We need the rod between the air piston and the yoke of a slit valve's linkage. Datum: the piston's rear face, valve shut.

- Piston: 19 mm long, bore 6.1 mm. Its rear face has a 7.6 mm recess for a small O-ring around the rod. There is 10 mm of free depth in front of it.
- Cylinder's end wall: a bronze bush of 9.97 mm bore from 55 to 64 mm behind, then a rubber seal for a 10 mm rod, with the wall ending at 70 mm.
- Yoke: front face 73.5 mm behind, 11 mm thick, bore 6.1 mm.
- With the valve open, the housing's rear wall is 108 mm behind the piston's face.

The rod enters bush and seal from the piston's side. It moves 55 mm in at most 2 s, for one million cycles, greased, at 10 to 60 °C. At 6 bar the 40 mm piston pushes it with 754 N to open and pulls it with 707 N to shut. Build 300 a year.

The rod takes push and pull in turn and runs through a rubber seal, so I want firm shoulders and a smooth round surface. I turn it from 303 stainless steel, which cuts freely and does not rust, and grind the 73.5 mm between piston and yoke to 9.93 mm. That leaves 0.04 mm in the bush.

A 6 mm stud at each end takes an M6 nut. The pull gives 707 N / 20.1 mm² = 35 MPa in the thread. The push goes through the shoulders: 754 N / 29 mm² = 26 MPa on the yoke.

The front stud reaches 8 mm past the piston, inside the 10 mm that is free. The rear one is 23 mm long, for yoke, nut and two flats at the tip, 4 mm apart. A spanner holds the rod there while the nuts are tightened, so no tool touches the sealing surface.

At the yoke's end the ground part tapers over 1.5 mm, to open the seal without cutting it.

CAD program (build123d, mm):

```python
"""Piston rod."""

from build123d import *

SIDES = (1, -1)
BUSH_PLAY = 0.07  # a bronze bush closes in by 0.03 as it is pressed home
ROD_D = 10
STUD_D = 6
STUD_OVER = 8
FLATS, FLATS_L = 4, 4  # a spanner holds the rod by its tip
CAP_L = 42
PISTON_L = 19
YOKE_X = -140
YOKE_W = 11
ROD_L = -CAP_L - PISTON_L - YOKE_X - YOKE_W / 2


def rect(x0, x1, y0, y1, r=0):
    """Corners (x, y, radius) of a rectangle, anticlockwise."""
    (x0, x1), (y0, y1) = sorted((x0, x1)), sorted((y0, y1))
    return [(x0, y0, r), (x1, y0, r), (x1, y1, r), (x0, y1, r)]


def band(x0, x1, length, r=0):
    """A rectangle that lies evenly about y = 0."""
    return rect(x0, x1, -length / 2, length / 2, r)


def stepped(*steps, c=0.3):
    """Outside (radius, z) of a turned piece from steps (diameter, from z, to z), with both ends chamfered."""
    points = [(d / 2, z) for d, z0, z1 in steps for z in (z0, z1)]
    (r0, z0), (r1, z1) = points[0], points[-1]
    return [(r0 - c, z0), (r0, z0 + c), *points[1:-1], (r1, z1 - c), (r1 - c, z1)]


ROD = stepped((STUD_D, -ROD_L - YOKE_W - STUD_OVER - FLATS_L, -ROD_L), (ROD_D - BUSH_PLAY, 1.5 - ROD_L, 0), (STUD_D, 0, PISTON_L + STUD_OVER), c=0.7)
ROD.insert(3, (ROD_D / 2 - 0.7, -ROD_L))  # lead-in for the rod seal


def outline(corners):
    with BuildSketch() as sketch:
        Polygon(*[c[:2] for c in corners], align=None)
        for x, y, r in corners:
            if r:
                fillet(sketch.vertices().sort_by_distance((x, y, 0))[0], r)
    return sketch.sketch


def layer(corners, z0, z1, mode=Mode.ADD):
    """Extrudes an outline from z0 to z1 in the part being built."""
    extrude(Pos(0, 0, z0) * outline(corners), z1 - z0, dir=(0, 0, 1), mode=mode)


def pocket(corners, z0, z1):
    layer(corners, z0, z1, Mode.SUBTRACT)


def turned(outside, bore=0):
    with BuildPart() as part:
        with BuildSketch(Plane.XZ):
            Polygon((bore / 2, outside[0][1]), *outside, (bore / 2, outside[-1][1]), align=None)
        revolve(axis=Axis.Z)
    return part.part


with BuildPart() as rod:
    add(turned(ROD))
    for side in SIDES:
        pocket(band(side * FLATS / 2, side * STUD_D, ROD_D), ROD[0][1], ROD[0][1] + FLATS_L)

result = rod.part
```
